In a car jack, a lead screw pulls on the lifting arm through this piece, which must rock in the arm as the angle changes. Take the rocking axis as datum, with z along the screw toward its nut.

The arm's walls are 4 mm thick and 33 mm apart inside. Each has a 15.4 mm round seat with a 9.5 mm wide slot running out to 27 mm from its centre, and the piece has to go in through these. Outside the arm, 46 mm of total width is free.

A thrust bearing, 32 mm across, presses on the face at z = −1.5 with 14.8 kN toward +z. A 15 mm spigot on the screw's end nut reaches 2 mm into that face and must be centred. The screw passes through at 10 mm diameter. A sleeve on it starts at z = 7.9 and needs 0.4 mm of float. 200,000 a year, greased once.

The piece is a plate with a lug at each end. The plate runs from z = −1.5 to 7.5, which gives the sleeve its float, and is 32.4 mm long between the arm's walls, with 0.3 mm of play each side.

The lugs are 14.9 mm in diameter but cut off at the bearing's face. The screw pulls toward +z, so only that round half bears. At 9 mm thick and 30 mm wide, the whole piece slides edgewise through the slots and is then turned into its seats.

A 15.3 mm counterbore, 3 mm deep, centres the spigot; the bore is 10.5 mm.

Each lug takes 7.4 kN, and the plate bends by about 81 N m at its bored middle, or roughly 380 MPa. That calls for C45, drop-forged with 5° draft, then quenched and tempered to 32 HRC. Lugs, shoulders and bearing face are turned.

CAD program (FreeCAD, mm):

```python
"""Support."""

from math import radians, tan

import FreeCAD as App
import Part
from FreeCAD import Vector

FORGE_DRAFT = 5
SUPPORT_BACK, SUPPORT_FRONT, SUPPORT_HALF, SUPPORT_W, SUPPORT_BORE = -1.5, 7.5, 16.2, 30, 10.5
LUG_D, LUG_END = 14.9, 21.5
PILOT_BORE = 15.3
PILOT_DEPTH = 3


def drafted(half, low, high):
    """A section of a forging, widest at its parting line."""
    slope = tan(radians(FORGE_DRAFT))
    right = [(half + low * slope, low), (half, 0), (half - high * slope, high)]
    return right + [(-x, y) for x, y in reversed(right)]


def prism(points, direction):
    """A closed outline, extruded."""
    return Part.Face(Part.makePolygon(points + points[:1])).extrude(direction)


def support_body(half=SUPPORT_HALF, back=SUPPORT_BACK):
    """A plate with a half-round lug at each end; lugs, shoulders and the bearing's seat are turned."""
    section = drafted(SUPPORT_W / 2, -SUPPORT_FRONT, SUPPORT_FRONT)
    plate = prism([Vector(-half, y, z) for y, z in section], Vector(2 * half, 0, 0))
    top_edges = [
        e
        for e in plate.Edges
        if e.BoundBox.ZMin > SUPPORT_FRONT - 0.01 and e.BoundBox.YLength < 0.01
    ]
    plate = plate.makeFillet(2, top_edges)
    lugs = Part.makeCylinder(
        LUG_D / 2, 2 * (LUG_END + 1), Vector(LUG_END + 1, 0, 0), Vector(-1, 0, 0)
    )
    outline = drafted(LUG_END, back, LUG_D)
    profile = prism(
        [Vector(x, -SUPPORT_W, z) for x, z in outline], Vector(0, 2 * SUPPORT_W, 0)
    )
    return plate.fuse(lugs).common(profile)


bore = Part.makeCylinder(
    SUPPORT_BORE / 2, SUPPORT_FRONT - SUPPORT_BACK + 2, Vector(0, 0, SUPPORT_BACK - 1)
)
pilot = Part.makeCylinder(PILOT_BORE / 2, PILOT_DEPTH, Vector(0, 0, SUPPORT_BACK))

result = support_body().cut(bore).cut(pilot).removeSplitter()
Part.show(result)
```
